An automaton figure rides on an upright lift bar that slides through a stage floor. Left alone, the bar could twist in its slot or slide out when the case is turned over. A piece beneath the floor prevents both. Datum: the bar's centre, x right, y rear.

- Bar: 1 mm across x, 3 mm along y. Its front edge has a notch 0.5 mm deep and 0.9 mm high, whose lower edge is 4.85 mm below the floor. The slot in the floor leaves the bar 0.125 mm of play to the front and to the rear.
- The bar rises 3.5 mm in use and must stop soon after.
- A fixed 2.5 mm pin hangs from the floor at (22.5, -5), reaching 6 mm down.
- Push rods of 1 mm pass at x = -2, 2 and 4, in line with the bar.
- The figure stands 37.5 mm in front of the bar and may stray 0.3 mm sideways.
- Upside down, the load is about 0.1 N. 40 a year.

The nearest fixed point is 22.5 mm away, and that distance is useful: the longer the arm, the less the figure can turn. So the keeper is a flat L of 0.8 mm brass C260, laser cut, which fits the 0.9 mm notch.

One end forks round the bar and sits in its notch, where it is glued. This leg is 2.4 mm wide, which leaves 0.3 mm to the rods on either side. The arm then runs to the pin in front of the rods' line.

At the pin, an open slot 2.55 mm wide, filed to size after cutting, slides up and down with 0.025 mm of play on each side. The bar's own 0.125 mm adds to that: 0.15 / 22.5 = 0.0067 rad or 0.38 degrees, which is 0.25 mm at the figure. A slot of 2.7 mm would need no filing, but with 0.1 mm of play on each side it would let the figure turn 0.225 / 22.5 x 37.5 = 0.38 mm, 0.08 mm further than it may stray. The slot is long towards the arm's end, so errors in the pin's distance do not bind it.

At rest its top lies 4 mm under the floor. The bar gets its 3.5 mm of travel, and half a millimetre later the keeper stops it.

The model, in build123d:

```python
"""Keeper. It keeps the figure facing forward, and its lift bar from sliding out while the case is turned over.

The bar's centre is at x = -5.5, y = 32.5 here, and the keeper's underside at z = 0.
"""

from build123d import *

STEADY_D = 2.5
FIGURE_X = -4.5
STATIONS = [FIGURE_X + offset for offset in (-3, -1, 1, 3)]
LEVER_T = 1
ROD_Y = 32.5
BAR_W = 3
KEEPER_W = 2.4
KEEPER_T = 0.8
KEEPER_NOTCH = 0.5
KEEPER_PIN = (17, 27.5)

with BuildPart() as keeper:
    with BuildSketch():
        with Locations((STATIONS[1], KEEPER_PIN[1])):
            Rectangle(KEEPER_W, ROD_Y + BAR_W / 2 - KEEPER_PIN[1], align=(Align.CENTER, Align.MIN))
        with Locations(((STATIONS[1] + KEEPER_PIN[0]) / 2, KEEPER_PIN[1])):
            SlotCenterToCenter(KEEPER_PIN[0] - STATIONS[1], KEEPER_W)
        with Locations(KEEPER_PIN):
            RectangleRounded(6, 5, 1)
        with Locations((KEEPER_PIN[0] + 2, KEEPER_PIN[1])):
            SlotCenterToCenter(5, STEADY_D + 0.05, mode=Mode.SUBTRACT)  # filed to size after cutting
        with Locations((STATIONS[1], ROD_Y - BAR_W / 2 + KEEPER_NOTCH - 0.05)):
            Rectangle(LEVER_T + 0.1, BAR_W, align=(Align.CENTER, Align.MIN), mode=Mode.SUBTRACT)
    extrude(amount=KEEPER_T)

result = keeper.part
```
